Plug trays 280 mm wide are pushed by hand, then step by step, under a row of seed tubes. A pair of guides, one on each side, keeps them in line.

- Datum: the lane's centreline on the deck's top, and the middle of the guide's length.
- Running face 140.5 mm from the centreline, adjustable by a few millimetres.
- The 1.5 mm deck has slots for M4 screws from below, 16 mm long across the lane, centred 150.5 mm out and 115 mm either side of the middle.
- A light sensor looks at the tray over one guide; its underside is 17.5 mm above the deck. Free width reaches 170 mm from the centreline.
- Trays may arrive 15 mm off line.
- Side shove up to 80 N; damp grit.
- 40 a year, the same piece for both sides.

Damp plastic trays rub along this piece all day, so I make it of acetal, which slides well, takes up little water and holds a thread. It is 20 x 15 bar, sawn, drilled and tapped.

The height of 15 mm stays 2.5 mm under the sensor and still bears well on a tray's side. With a width of 20 mm, the screws at mid-width put the running face 10 mm inside the slots' centres, just where it belongs.

Both ends are sawn at 45°. The mitres take the full 20 mm width, so a tray 15 mm off line is still led in. They leave 256 mm of straight face out of 296 mm. As the piece is symmetrical end to end, turning it round makes the guide for the other side.

Two M4 threads go right through at 115 mm from the middle. Screws from below leave no heads on top to catch compost, and the slots allow the adjustment.

The model, in FreeCAD:

```python
"""Lane guide. The tray runs along its side -y, and the mitres lead it in.

The origin is at mid-length and mid-width on the underside, 150.5 mm out from the lane's centreline.
"""

import math
import FreeCAD as App
import Part
from FreeCAD import Vector

Z = Vector(0, 0, 1)
LANE_W = 20
LANE_H = 15
LANE_L = 296
LANE_MITRE = 45
LANE_SCREW_X = 115


def tapped(point, along, m, depth):
    """A hole with a coarse thread."""
    return Part.makeCylinder(m / 2, depth, point, along)


LANE_HOLES = [tapped(Vector(s * LANE_SCREW_X, 0, 0), Z, 4, LANE_H) for s in (-1, 1)]

w, back = LANE_W / 2, LANE_W * math.tan(math.radians(LANE_MITRE))
points = [
    Vector(back - LANE_L / 2, -w, 0),
    Vector(LANE_L / 2 - back, -w, 0),
    Vector(LANE_L / 2, w, 0),
    Vector(-LANE_L / 2, w, 0),
]
outline = Part.Face(Part.makePolygon(points + points[:1]))
part = outline.extrude(Z * LANE_H)

result = part.cut(LANE_HOLES)
Part.show(result)
```
